A spring-loaded piston at the back of a rotary table pulls a head at the front, which clamps the work. The drawbar joins the two and turns with the spindle.

Measured forward from the end of the piston rod:
- The rod is 20 mm in diameter and ends in an M10 stud 16 mm long.
- The rod and bar share a 22 mm bore up to 29.5 mm.
- A bronze bush of 18 mm bore guides the bar from 194 to 212 mm, while it slides 8 mm.
- The head's back face is at 308 mm. Its socket, 18 mm across and 5 mm deep, takes the bar's end. An M10 screw reaches 16 mm into the bar.
- The head is changed with the fixture, and its screw must come loose without turning the piston.

The pull is up to 4.7 kN, repeated at each change of work. Coolant reaches the front. 400 a year.

Length and diameter follow from the neighbours. The bar runs from the rod's end to the bottom of the head's socket, 308 + 5 = 313 mm, and is 17.95 mm in diameter for a close slide in the bush. I turn it from 42CrMo4 and grind the outside, since it runs in bronze.

Both ends have an M10 thread 20 mm deep, which clears the 16 mm stud and the screw.

Two flats, 16 mm across and 14 mm long, end 2 mm behind the head. A spanner there takes the torque when the head's screw is undone, so that the joint at the piston is not turned.

The flats lie over the front thread, and this is the bar's weakest section. About 164 mm² remain, so 4.7 kN gives 29 MPa, which leaves plenty for repeated loading.

The model, in build123d:

```python
"""Drawbar."""

from collections import namedtuple
from build123d import *

G18, G14, G38 = 9.728, 13.157, 16.662  # ISO 228 pipe threads
PITCH = {3: 0.5, 4: 0.7, 5: 0.8, 6: 1, 8: 1.25, 10: 1.5, 20: 1.5, 25: 1.5, 35: 1.5, 42: 1.5, G18: 0.907, G14: 1.337, G38: 1.337}
RUN = 0.08
EDGE = 0.5
LeadIn = namedtuple("LeadIn", "d long")  # a step of a turned piece that tapers off to d, for a seal to pass
Ring = namedtuple("Ring", "bore od width")
Screws = namedtuple("Screws", "size length spots")


def length(steps):
    return sum(long for _, long in steps)


FLATS_W = 14
BUSH = Ring(18, 24, 18)
CYLINDER_X = -78
DRAW_BORE = 55
CAP_SPIGOT = 8
DRAW_PISTON_T = 10
DIE_ROD = 20
DRAW_X = CYLINDER_X + CAP_SPIGOT
HEAD_SCREW = Screws(10, 25, [(0, 0)])
HEAD_X = 324
HEAD_RECESS = 5
DRAW_OUT = [(DRAW_BORE - RUN, DRAW_PISTON_T), (DIE_ROD, 76), (HEAD_SCREW.size, 16)]
DRAWBAR_X = DRAW_X + length(DRAW_OUT[:2])
DRAWBAR_OUT, DRAWBAR_TAP = [(BUSH.bore - 0.05, HEAD_X + HEAD_RECESS - DRAWBAR_X)], 20
DRAWBAR_FLATS, DRAWBAR_FLATS_Z = 16, HEAD_X - DRAWBAR_X - 9  # a spanner holds the bar against the head screw
BELOW = (Align.CENTER, Align.CENTER, Align.MAX)
FLIP = Rot(180, 0, 0)


def core(size):
    """Tap drill."""
    return round(size - PITCH[size], 1)


def tapped(size, depth, drilled=None):
    """A tapped hole at each open location."""
    Cylinder(size / 2, depth, align=BELOW, mode=Mode.SUBTRACT)
    Cylinder(core(size) / 2, drilled or depth + 3 * PITCH[size], align=BELOW, mode=Mode.SUBTRACT)


def spanner_flats(across, z):
    with Locations((0, 0, z)):
        with PolarLocations(across, 2):
            Box(across, 2 * across, FLATS_W, mode=Mode.SUBTRACT)


def contour(steps, side=1, z=0):
    """The (radius, z) line of a stepped outside (side 1) or bore (side -1), with its edges broken."""
    points = []
    for before, step, after in zip([None, *steps], steps, [*steps[1:], None]):
        r, long = step[0] / 2, step[1]
        first, last = (r and long > 2 * EDGE and (not other or type(other) is tuple and side * (r - other[0] / 2) > EDGE) for other in (before, after))
        if type(step) is LeadIn:
            points += [(r, z if first else z + long)]
        else:
            points += [(r - side * EDGE, z), (r, z + EDGE)] if first else [(r, z)]
            points += [(r, z + long - EDGE), (r - side * EDGE, z + long)] if last else [(r, z + long)]
        z += long
    return points


def half_section(outside, inside=None, grooves=(), z=0):
    """The sketch that a turned piece is revolved from."""
    with BuildSketch(Plane.XZ) as section:
        Polygon(*contour(outside, 1, z), *contour(inside or [(0, length(outside))], -1, z)[::-1], align=None)
        for groove in grooves:
            with Locations(((groove.mouth + groove.root) / 4, groove.z + groove.width / 2)):
                Rectangle(abs(groove.mouth - groove.root) / 2, groove.width, mode=Mode.SUBTRACT)
    return section.sketch


with BuildPart() as bar:
    revolve(half_section(DRAWBAR_OUT), Axis.Z)
    with Locations(FLIP, Pos(0, 0, length(DRAWBAR_OUT))):
        tapped(HEAD_SCREW.size, DRAWBAR_TAP)
    spanner_flats(DRAWBAR_FLATS, DRAWBAR_FLATS_Z)

result = bar.part
```
